- Raises and lowers a cutting torch, and holds it when power fails. Datum: the lower face of the screw's only bearing, z up.
- Bearing: 608 (8 x 22 x 7), from z = 0 to 7. Its inner ring is 12.5 outside. It takes thrust both ways.
- Below it the screw passes an 18 mm hole. A bronze nut block, 18 high and threaded to suit, travels with its ends between z = -134.8 and -13.8.
- Above, a coupling starts at z = 11.2, with an 8.02 bore 7 mm deep and an M4 set screw at z = 15.2.
- Motor: 600 rpm, 0.1 N m. The torch must move at 1,000 mm/min or more.
- Load 50 N down. Dust and fumes.
- 400 a year.

Speed and self-locking pull against each other. At 600 rpm the lead must be at least 1.7 mm. Tr 10 x 2 gives 1,200 mm/min with a lead angle of 4.0°, below the friction angle of steel on bronze, nearly 6° at a friction of 0.1. Lifting then takes 50 × 4.5 × tan 10° = 40 N mm of the motor's 100.

The screw is turned from C45 and blackened. The thread is 125 mm long: the nut's 121 mm, 3 more below and 1 above. A relief of 7.4 mm ends it.

A collar of 11.5 mm bears on the bearing's inner ring only. The journal is 8.005, a light press fit. Above the bearing a 6 mm groove takes a clip, on which the screw hangs, so the lower end can stay free and nothing has to be lined up there.

The journal runs on into the coupling and ends 0.5 mm before the bore's step. A flat 0.5 mm deep gives the set screw its seat.

The model, in CadQuery:

```python
"""Lead screw. Origin at its lower end, z up: the bearing's lower face, the brief's datum, is at z = 137.8 here."""

import cadquery as cq

PLATE_T = 3
LIFT_H = 175
LIFT_T = 10
LIFT_UP = 6
LIFT_DOWN = 97
YOKE_H = 18
SCREW_D = 10
BUFFER_H = 20
STRIKER_Z = LIFT_T + BUFFER_H + LIFT_DOWN
BRIDGE_Z = STRIKER_Z + PLATE_T + YOKE_H
SCREW_Z = 30
SCREW_L = 155.5
BEARING_BORE = 8
BEARING_W = 7
JOURNAL_D = BEARING_BORE + 0.005
COUPLING_Z = 179


def turned(profile):
    """A solid about z from its (diameter, z) steps."""
    points = [(0, profile[0][1]), *[(d / 2, z) for d, z in profile], (0, profile[-1][1])]
    return cq.Workplane("XZ").polyline(points).close().revolve(360, (0, 0, 0), (0, 1, 0))


BEARING_DEPTH = BEARING_W + 0.2
SCREW_SEAT, SCREW_THREAD = LIFT_H - BEARING_DEPTH - SCREW_Z, BRIDGE_Z + LIFT_UP + 1 - SCREW_Z
SCREW_CLIP, SCREW_FLAT = SCREW_SEAT + BEARING_W + 0.05, (BEARING_BORE / 2 - 0.5, COUPLING_Z - SCREW_Z)
SCREW_BODY = [(SCREW_D - 3, 0), (SCREW_D, 1.5), (SCREW_D, SCREW_THREAD), (7.4, SCREW_THREAD), (7.4, SCREW_THREAD + 4), (11.5, SCREW_THREAD + 4), (11.5, SCREW_SEAT)]
SCREW_JOURNAL = [(JOURNAL_D, SCREW_SEAT), (JOURNAL_D, SCREW_CLIP), (6, SCREW_CLIP), (6, SCREW_CLIP + 0.75), (JOURNAL_D, SCREW_CLIP + 0.75),
                 (JOURNAL_D, SCREW_L - 0.5), (JOURNAL_D - 1, SCREW_L)]

flat = (
    cq.Workplane("XY")
    .box(BEARING_BORE - SCREW_FLAT[0], 2 * BEARING_BORE, SCREW_L - SCREW_FLAT[1], centered=(False, True, False))
    .translate((SCREW_FLAT[0], 0, SCREW_FLAT[1]))
)
screw = turned(SCREW_BODY + SCREW_JOURNAL).cut(flat)

result = screw
```
